Four of these carry the tray of a bench tube mixer, each on a small crank that leads it round a circle of 1.8 mm radius at 2,500 rpm.

Heights are above the top of the fixed pedestal that holds the crank:

- The crank's 8 mm pin carries a 608 bearing (22 x 8 x 7 mm) whose underside is at 4.6 mm. The pin ends at 14.5 mm.
- The pedestal has a 22 mm bearing of its own, open at the top, on the circle's centre. Spilled liquid must not drip into it.
- The housing's deck lies at 21.5 to 23 mm, with a 35 mm hole round the circle's centre. The deck is lowered over the finished leg.
- The tray's underside is at 52 mm. Two M4 screws, 11 mm apart, come down through it and reach 8 mm into the leg.

Together the four take 100 N downwards. Temperature is up to 65 °C. We need 4,000 a year.

The leg has to be wide at the bearing and slim where it passes the deck. It is turned from 6061 aluminium with a bell-shaped foot, 28 mm across, under a 20 mm stem. At the deck the stem keeps 7.5 − 1.8 = 5.7 mm of clearance; at 28 mm all the way up only 1.7 mm would remain. The foot never has to pass the 35 mm hole: the deck comes down from above and stops 3.5 mm over the bell, which ends at 18 mm.

The bell also works as a roof, but not a sure one. Even at the far side of its circle its chamfered rim stands 13.5 − 1.8 = 11.7 mm from the pedestal's axis, past the 11 mm radius of the bearing below. Its lower edge is 2 mm above the pedestal. But the flat underside of that edge reaches in to 11.5 − 1.8 = 9.7 mm from the axis, over the bearing, and a hanging drop can bridge the 2 mm gap. The bell alone can't keep every drip off the bearing below, so the pedestal's designer is asked to make that one a sealed 608-2RS, of the same size and internal clearance. Its rubbing seals keep out what the bell lets by, and allow far more than 2,500 rpm.

The tray's weight passes through a shoulder onto the bearing's outer ring, and a circlip holds the ring from below. The seat is 0.018 mm tight, because at 65 °C it outgrows the ring by 0.011 mm. That is the middle of the N7 band. At the loose end the seat is only 0.007 mm tight on a full 22 mm ring, and a ring may be 0.009 mm smaller. At 65 °C that pair is 0.011 + 0.009 − 0.007 = 0.013 mm loose, so the ring would creep. The ring is therefore bonded in with bearing retainer as well, which fills that gap and holds well above 65 °C. It goes thinly on the ring's outside only, so that the seat pushes any surplus down into the open, where it is wiped off before the circlip goes in. Above the bearing, the 19 mm bore ends 1 mm beyond the crank pin. Two M4 holes in the top are 9.5 mm deep.

The model, in CadQuery:

```python
"""Leg, upright; z = 0 is its lower edge, 2 mm above the top of the pedestal."""

import cadquery as cq

EDGE = 0.5
SMALL_M = 4
# its seat is drawn in the middle of the fit's band; the outer ring is also bonded in, as a warm seat may be loose
B608 = dict(bore=8, outside=22, width=7, ring=12.5, shoulder=19, fit="N7", tight=0.018)  # the load runs round all outer rings
LEG_CLIP = dict(d=22, groove=23, slot=1.1, t=1, edge=1.5, lug=4.2, b=2.5, hole=2, gap=5.1)
LEG_D = 20
BELL_D, BELL_H, BELL_BORE_H = 28, 12, 13.5  # the leg's foot holds a bearing and sheds drips past the pedestal's, which is to be sealed against the rest
LEG_H, LEG_SCREWS, LEG_THREAD = 50, [(0, -5.5), (0, 5.5)], 9.5


def turned(*outline):
    """A body of revolution about z from its (radius, height) corners."""
    return cq.Workplane("XZ").polyline(outline).close().revolve(360, (0, 0), (0, 1))


def bearing_seat(bearing, clip):
    """The room for a bearing that is pressed in from below, and for its circlip."""
    r, floor = (bearing["outside"] - bearing["tight"]) / 2, clip["groove"] / 2
    edge, flank = clip["edge"], clip["edge"] + clip["slot"]
    top = flank + bearing["width"]
    return turned((0, 0), (r + EDGE, 0), (r, EDGE), (r, edge), (floor, edge), (floor, flank), (r, flank),
                  (r, top), (0, top))


leg = (
    turned((0, 0), (BELL_D / 2, 0), (BELL_D / 2, BELL_H), (LEG_D / 2, BELL_H + (BELL_D - LEG_D) / 2), (LEG_D / 2, LEG_H), (0, LEG_H))
    .faces("<Z or >Z").edges("%CIRCLE").chamfer(EDGE)
    .cut(bearing_seat(B608, LEG_CLIP))
    .cut(cq.Workplane("XY").circle(B608["shoulder"] / 2).extrude(BELL_BORE_H))
    .copyWorkplane(cq.Workplane("XY", origin=(0, 0, LEG_H)))
    .pushPoints(LEG_SCREWS)
    .hole(SMALL_M, LEG_THREAD)
)

result = leg
```
